- Gives the balancing drill something to cut at the front end of a servo rotor of about 0.4 kg, which runs at 6,700 rpm.
- Shaft: steel seat 13.64 mm, 4 mm long, between a 15 mm collar and the first magnet core.
- Magnets: 25.2 mm across, their ends beside this part; their field must not be short-circuited.
- A wound fibre band, 0.4 thick, runs over the magnets and 2 mm onto this part, and is bonded to it.
- The bore around the rotor is 27 mm.
- Reaches about 100 °C and must stay tight. 12,000 a year.

Steel next to the magnets' ends would shunt their flux, so the ring is brass. C360 also drills cleanly, which is the ring's purpose, and turns fast from bar. It is bored and parted in one chucking, then faced on its back.

The outside is 25.2 mm, flush with the magnets, so the band runs on without a step. The length of 4 fills the seat; the band takes 2 mm of it, and the end face stays open to the drill. A hole 3 mm wide and 3 deep at a radius of 9.5 removes 0.18 g, or 1.7 g mm, against the 1.4 g mm that grade G2.5 allows this rotor in all.

The bore is 13.6 mm, a press of 0.04. Brass outgrows steel by about 0.01 at 100 °C, so 0.03 remains. All edges have a 0.3 chamfer.

CAD program (build123d, mm):

```python
"""Balance ring."""

from build123d import *

ROTOR_CORE_D = 20.2
MAGNET_T = 2.5
RING_T = 4
MAGNET_D = ROTOR_CORE_D + 2 * MAGNET_T
RING_BORES = (13.6, 12.5)
RING_EDGE = 0.3


def ring_section(inside, outside, z0, z1, edge=0):
    """The half section of a ring, its four edges chamfered."""
    with BuildSketch(Plane.XZ) as sketch:
        with Locations(((inside + outside) / 4, (z0 + z1) / 2)):
            Rectangle((outside - inside) / 2, z1 - z0)
        if edge:
            chamfer(sketch.vertices(), edge)
    return sketch.sketch


bore = RING_BORES[0]

with BuildPart() as ring:
    revolve(ring_section(bore, MAGNET_D, 0, RING_T, RING_EDGE), Axis.Z)

result = ring.part
```
